Please design the planet gear for the last reduction stage inside a dolly's roller. Three of them turn on fixed pins between a sun of 18 teeth and a ring of 78, module 1.25, 20 degrees, straight teeth. The ring is 30 wide and the sun 31.

From the sun's axis, each pin is at radius 30. The pin is 12 in diameter and carries two needle cages 12 x 16 x 13, side by side, whose needles run directly in your part. Hardened thrust washers stand 30.2 apart on the pin. The pocket round the pin has a radius of 21.5.

At the current limit each mesh carries 4.4 kN, on opposite flanks of the tooth, and I put the flank pressure at 1,360 N/mm². The gear turns at 45 rpm in grease. The sun is pushed in endwise after the planets are fitted. We make 1,800 a year.

Sun and ring fix the tooth count: (78 - 18) / 2 = 30, with a pitch diameter of 37.5 and 40 over the tips, which clears the 21.5 pocket radius by 1.5.

A flank pressure of 1,360 N/mm² needs a hard case, and teeth loaded on both flanks need a tough core, so the gear is 16MnCr5: turned, hobbed and case-hardened. The needles run straight in the bore, which is therefore ground after hardening, to 16.03. So are the faces, 30 apart, which leaves 0.2 of float between the washers. The wall from bore to tooth root is (34.4 - 16.0) / 2 = 9.2, ample behind a 1.25 module tooth.

The teeth are thinned by 0.06 for backlash. A 1 mm chamfer on both ends of the teeth helps the sun find its way in and lets the gear go in either way round. The bore has 0.5 chamfers for the needle cages.

The part in CadQuery (millimetres):

```python
"""Planet."""

import math
import cadquery as cq

SIDES = (-1, 1)
MODULE = 1.25
PLANET_TEETH = 30
BACKLASH = 0.06
GEAR_W = 30
PLANET_CHAMFER = 1
NEEDLE_D = 16
PLANET_BORE = NEEDLE_D + 0.03  # the needles run in it, with about 0.02 of play on an m6 pin


def polar(r, degrees):
    return r * math.cos(math.radians(degrees)), r * math.sin(math.radians(degrees))


def turned(points):
    """A round piece, from (radius, z) points."""
    return cq.Workplane("XZ").polyline(points).close().revolve(360, (0, 0, 0), (0, 1, 0))


def gear_outline(teeth, root_r, tip_r, thinning):
    """Involute teeth of 20 degrees, the first on +x."""
    pitch_r = MODULE * teeth / 2
    base_r = pitch_r * math.cos(math.radians(20))
    roll = lambda r: math.degrees(math.tan(a := math.acos(min(base_r / r, 1))) - a)
    half = lambda r: math.degrees((math.pi * MODULE / 2 - thinning) / (2 * pitch_r)) + roll(pitch_r) - roll(r)
    low_r = max(root_r, base_r)
    mid_r = (low_r + tip_r) / 2
    at = lambda r, side, tooth=0: polar(r, 360 * tooth / teeth + side * half(r))
    outline = cq.Workplane("XY").moveTo(*at(root_r, -1))
    for k in range(teeth):
        if low_r > root_r:
            outline = outline.lineTo(*at(low_r, -1, k))
        outline = (
            outline.threePointArc(at(mid_r, -1, k), at(tip_r, -1, k))
            .threePointArc(polar(tip_r, 360 * k / teeth), at(tip_r, 1, k))
            .threePointArc(at(mid_r, 1, k), at(low_r, 1, k))
        )
        if low_r > root_r:
            outline = outline.lineTo(*at(root_r, 1, k))
        outline = outline.threePointArc(polar(root_r, 360 * (k + 0.5) / teeth), at(root_r, -1, k + 1))
    return outline.close()


def spur_outline(teeth):
    return gear_outline(teeth, MODULE * (teeth / 2 - 1.25), MODULE * (teeth / 2 + 1), BACKLASH)


PLANET_TIP_D = MODULE * (PLANET_TEETH + 2)


def tooth_lead_in(tip_d, z, deep, long):
    """What a chamfer takes off the ends of the teeth, on the face at z."""
    inward = -math.copysign(long, z)
    return turned([(tip_d / 2 - deep, z), (tip_d / 2 + deep, z), (tip_d / 2 + deep, z + 2 * inward)])


planet = spur_outline(PLANET_TEETH).extrude(GEAR_W / 2, both=True)
for s in SIDES:
    planet = planet.cut(tooth_lead_in(PLANET_TIP_D, s * GEAR_W / 2, PLANET_CHAMFER, PLANET_CHAMFER))
planet = planet.faces(">Z").workplane(origin=(0, 0, 0)).hole(PLANET_BORE)
planet = planet.edges("%CIRCLE").filter(lambda e: abs(e.radius() - PLANET_BORE / 2) < 0.01).chamfer(0.5)

result = planet
```
